This housing carries every other piece of a small DC motor. Lengths run rearward from the mounting face; the screws lie on the upright line.
- Customer's mount: pilot 17.5 mm across, 4.5 high; two M4 screws, 29 apart.
- Ball bearing, 14 x 5, from -3.7 to 1.3, loaded with 68 N radially.
- Two magnets, left and right, 38.3 across, 130° each, from 7.5 to 42.5. They need stops at their front ends and lower edges.
- A 1.25 mm steel ring round a 42 mm body, from 8.5 to 41.5, helps to return 0.17 mWb a side. Its lug, 2.5 x 2, enters by 0.7 underneath, from 8.5.
- A 35 mm fan throws air outward from 44.3 to 50, and draws it from the front.
- End plate, 40.25 across and 1.2 thick, from 63.3, fixed for good. Two 2.6 mm ears, 5.4 beside the upright line, set its angle; its terminals stand 12° to the other side.
- 500,000 a year.

The housing is also the magnetic path, so it is steel: DC01, 1.8 mm, deep drawn and zinc plated. With the outer ring, 1.8 x 35 + 1.25 x 33 = 104 mm² carries 0.17 mWb at 1.6 T in the plain wall.

The pilot is drawn forward and bored to 13.99 for the bearing. A 0.8 mm lip stops the bearing in front, and the seat's mouth is swaged over its rear. The sheet alone would give the M4 screws 2.6 pitches of thread, so collars drawn inward make it 4 mm.

Four curved vents let air in, and four 17 x 7 slots from 44 to 51 let it out round the fan. A bridge pressed in underneath stops both magnets' lower edges, and two dents end at 7.5 to stop their front ends. A window takes the ring's lug.

At the rear, a 40.4 mm bore leaves a step at 63.3 for the end plate. Notches take its ears and clear the terminals, and four lugs of the 0.8 mm lip fold over it.

The part in FreeCAD (millimetres):

```python
"""Can."""

import FreeCAD as App
import Part
from FreeCAD import Vector
from math import acos, cos, degrees, radians, sin, tan

LEAD_IN, GLUE, PLAY = 0.3, 0.05, 0.1  # chamfers, bond lines and slip fits
CAN_D, CAN_L, CAN_EDGE = 42, 66.7, 3
WALL = 1.8
BOSS_D, BOSS_H, BOSS_HOLE, BOSS_EDGE, BOSS_ROOT = 17.5, 4.5, 10, 2, 0.4  # pilot of the 775 motor face
SCREW_D, SCREW_SPAN = 4, 29  # 775 motor face: two M4 x 0.7
SCREW_COLLAR_D, SCREW_COLLAR_EDGE, THREAD_L = 5.8, 0.4, 4  # collars drawn inward give one diameter of thread
DIMPLE_D, DIMPLE_H, DIMPLE_SPAN = 2.6, 0.5, 33.5
VENT_IN, VENT_OUT, VENT_FROM, VENT_TO, VENT_CORNER = 12.5, 16.5, 23, 60, 0.9
SLOT_W, SLOT_L, SLOT_Z, SLOT_CORNER, SLOTS = 17, 7, 44, 0.9, 4
RIM_D, RIM_Z = 40.4, 63.3  # step that the end plate lies on
NOTCH_W, NOTCH_X, NOTCH_H = 9.5, -3, 2.2
EAR_W, EAR_X = 2.8, 5.4
STAKE_W, STAKE_AT, STAKE_EDGE, STAKES = 3.5, 45, 0.6, 4
TAB_L, TAB_H, TAB_RAMP = 14, 1.3, 3  # a bridge lanced under the flux ring stops both magnets' lower edges
DENT_D, DENT_H, DENT_BACK, DENT_AT = 5, 1.3, 0.7, 35  # a D-shaped end stop for each magnet, on the underside
CAN_R, BORE_R = CAN_D / 2, CAN_D / 2 - WALL
RING_Z = 8.5
RING_LUG_W = 2.5
RING_LUG_L = 2
BEARING_D = 14
BEARING_W = 5
BEARING_EDGE = 0.25
SEAT_D = BEARING_D - 0.01  # N7
LIP_T, SEAT_MOUTH = 0.8, 0.4  # the boss's floor is counterbored and its mouth coined, so that the whole ring lies in the seat
SWAGE_OVER, SWAGE_GROOVE_W, SWAGE_GROOVE_H = 0.5, 0.9, 0.55  # a ring punch turns the seat's mouth over the outer ring
BEARING_Z = LIP_T - BOSS_H
BEARING_END = BEARING_Z + BEARING_W
MAGNET_L = 35
MAGNET_ARC = 130
CORE_Z = 11
SHEET_T = 0.5
SHEETS = 56
CORE_L = SHEETS * SHEET_T  # the rotor's stack of steel sheets; the magnets and the bridge are centred on its middle
CORE_MID = CORE_Z + CORE_L / 2
MAGNET_Z = CORE_MID - MAGNET_L / 2
PLATE_T = 1.2
ORIGIN, AXIS = Vector(0, 0, 0), Vector(0, 0, 1)


def polar(r, angle):
    return r * cos(radians(angle)), r * sin(radians(angle))


def profile(corners, angle=0):
    """A face through corners (u, v) or (u, v, radius), in the plane through the axis at that angle: u is the radius, v runs along the axis."""
    points = [Vector(c[0], 0, c[1]) for c in corners]
    bends = []
    for i, corner in enumerate(corners):
        here = points[i]
        if len(corner) == 3:
            radius = corner[2]
            before = points[i - 1] - here
            after = points[(i + 1) % len(points)] - here
            half = before.getAngle(after) / 2
            before.normalize()
            after.normalize()
            inward = before + after
            inward.normalize()
            setback = radius / tan(half)
            bends.append((here + before * setback, here + inward * (radius / sin(half) - radius), here + after * setback))
        else:
            bends.append((here, None, here))
    edges = []
    for i, (start, middle, end) in enumerate(bends):
        last = bends[i - 1][2]
        if (start - last).Length > 1e-6:
            edges.append(Part.LineSegment(last, start).toShape())
        if middle is not None:
            edges.append(Part.Arc(start, middle, end).toShape())
    return Part.Face(Part.Wire(edges)).rotated(ORIGIN, AXIS, angle)


def turned(corners, start=0, arc=360):
    """The profile revolved about the axis, from the start angle on."""
    return profile(corners, start).revolve(ORIGIN, AXIS, arc)


def arc_band(inner, outer, start, end, corner):
    band = turned([(inner, 0), (outer, 0), (outer, WALL), (inner, WALL)], start, end - start)
    return band.makeFillet(corner, [e for e in band.Edges if e.BoundBox.ZLength > WALL / 2])


def front_vents():
    return [arc_band(VENT_IN, VENT_OUT, a, a + VENT_TO - VENT_FROM, VENT_CORNER) for a in (VENT_FROM, 180 - VENT_TO, 180 + VENT_FROM, -VENT_TO)]


def rim_notches():
    """Side, middle, width and floor of the notches for the terminals and for the end plate's ears."""
    return [(side, side * x, width, floor) for side in (1, -1) for x, width, floor in ((NOTCH_X, NOTCH_W, CAN_L - NOTCH_H), (EAR_X, EAR_W, RIM_Z))]


def can_skin(length, hole, seat, staked):
    """Outer and inner line of the drawn shell, each from the boss to the rim."""
    outer = [(hole, -BOSS_H), (BOSS_D / 2, -BOSS_H, BOSS_EDGE), (BOSS_D / 2, 0, BOSS_ROOT), (CAN_R, 0, CAN_EDGE), (CAN_R, length)]
    mouth = [(seat, WALL, SEAT_MOUTH)]
    if staked:
        # The seat's mouth is swaged over the bearing's outer ring, all round
        groove = seat + SEAT_MOUTH
        mouth = [(seat, BEARING_END - BEARING_EDGE), (seat - BEARING_EDGE, BEARING_END), (seat - SWAGE_OVER, BEARING_END),
                 (seat - SWAGE_OVER, WALL - BEARING_EDGE), (seat, WALL), (groove, WALL),
                 (groove + SWAGE_GROOVE_W / 2, WALL - SWAGE_GROOVE_H), (groove + SWAGE_GROOVE_W, WALL)]
    lead_in = (RIM_D / 2, length - LEAD_IN), (RIM_D / 2 + LEAD_IN, length)
    inner = [(hole, BEARING_Z), (seat, BEARING_Z, BOSS_EDGE - WALL), *mouth, (BORE_R, WALL, CAN_EDGE - WALL),
             (BORE_R, RIM_Z), (RIM_D / 2, RIM_Z), *lead_in]
    return outer, inner


def dimples(z):
    ball = (DIMPLE_D ** 2 / 4 + DIMPLE_H ** 2) / (2 * DIMPLE_H)
    above = Part.makeBox(CAN_D, CAN_D, CAN_D, Vector(-CAN_R, -CAN_R, z - DIMPLE_H / 5))
    return [Part.makeSphere(ball, Vector(x, 0, z + DIMPLE_H - ball)).common(above) for x in (DIMPLE_SPAN / 2, -DIMPLE_SPAN / 2)]


def dents(r):
    """Two caps that stand inward from that radius, each sheared square at the magnets' front end."""
    ball = (DENT_D ** 2 / 4 + DENT_H ** 2) / (2 * DENT_H)
    sphere = Part.makeSphere(ball).translated(Vector(r - DENT_H + ball, 0, MAGNET_Z - DENT_BACK))
    within = Part.makeCylinder(r + GLUE, MAGNET_Z)
    return [sphere.rotated(ORIGIN, AXIS, a).common(within) for a in (-DENT_AT, 180 + DENT_AT)]


def screw_collar():
    r, foot = SCREW_COLLAR_D / 2, SCREW_COLLAR_D / 2 + SCREW_COLLAR_EDGE + PLAY
    return turned([(0, WALL - PLAY), (foot, WALL - PLAY), (foot, WALL), (r, WALL, SCREW_COLLAR_EDGE), (r, THREAD_L, SCREW_COLLAR_EDGE), (0, THREAD_L)])


staked = True

outer, inner = can_skin(CAN_L, BOSS_HOLE / 2, SEAT_D / 2, staked)
# The revolve starts in an ear's notch, so that its seam splits no face of the rim
can = turned(outer + inner[::-1], degrees(acos(EAR_X / CAN_R)))
can = can.fuse(dimples(WALL))
can = can.cut(dimples(0))

# Air inlets and mounting holes in the face
can = can.cut(front_vents())
for y in (-SCREW_SPAN / 2, SCREW_SPAN / 2):
    can = can.fuse(screw_collar().translated(Vector(0, y, 0)))
    can = can.cut(Part.makeCylinder(SCREW_D / 2, THREAD_L, Vector(0, y, 0)))

# Air outlets round the fan
for k in range(SLOTS):
    angle = 360 * k / SLOTS
    slot = profile([(-SLOT_W / 2, SLOT_Z, SLOT_CORNER), (SLOT_W / 2, SLOT_Z, SLOT_CORNER),
                    (SLOT_W / 2, SLOT_Z + SLOT_L, SLOT_CORNER), (-SLOT_W / 2, SLOT_Z + SLOT_L, SLOT_CORNER)], angle)
    can = can.cut(slot.extrude(Vector(*polar(CAN_R + WALL, angle - 90), 0)))

for side, x, width, floor in rim_notches():
    can = can.cut(Part.makeBox(width, CAN_D, CAN_L - floor, Vector(x - width / 2, (side - 1) * CAN_R, floor)))

# Window for the flux ring's lug
window_w, window_l = RING_LUG_W + 2 * PLAY, RING_LUG_L + 2 * PLAY
can = can.cut(Part.makeBox(window_w, 4 * WALL, window_l, Vector(-window_w / 2, -CAN_R - 2 * WALL, RING_Z - PLAY)))

if staked:
    z0, z1 = CORE_MID - TAB_L / 2, CORE_MID + TAB_L / 2
    for r in (BORE_R, CAN_R):
        bridge = [(r + GLUE, z0), (r + GLUE, z1), (r - TAB_H, z1 - TAB_RAMP), (r - TAB_H, z0 + TAB_RAMP)]
        stops = [turned(bridge, 180 + MAGNET_ARC / 2, 180 - MAGNET_ARC)] + dents(r)
        can = can.fuse(stops) if r == BORE_R else can.cut(stops)
    # Four lugs of the lip are folded onto the end plate
    lip, top, arc = CAN_R - RIM_D / 2, RIM_Z + PLATE_T, degrees(STAKE_W / CAN_R)
    for k in range(STAKES):
        start = STAKE_AT + 360 * k / STAKES - arc / 2
        can = can.cut(turned([(BORE_R, top + lip), (CAN_R, top + lip, STAKE_EDGE), (CAN_R, top + lip - STAKE_EDGE),
                              (CAN_R + lip, top + lip - STAKE_EDGE), (CAN_R + lip, CAN_L), (BORE_R, CAN_L)], start, arc))
        can = can.fuse(turned([(CAN_R - NOTCH_H, top), (RIM_D / 2 + PLAY, top), (RIM_D / 2 + PLAY, top + lip), (CAN_R - NOTCH_H, top + lip)], start, arc))

result = can.removeSplitter()
Part.show(result)
```
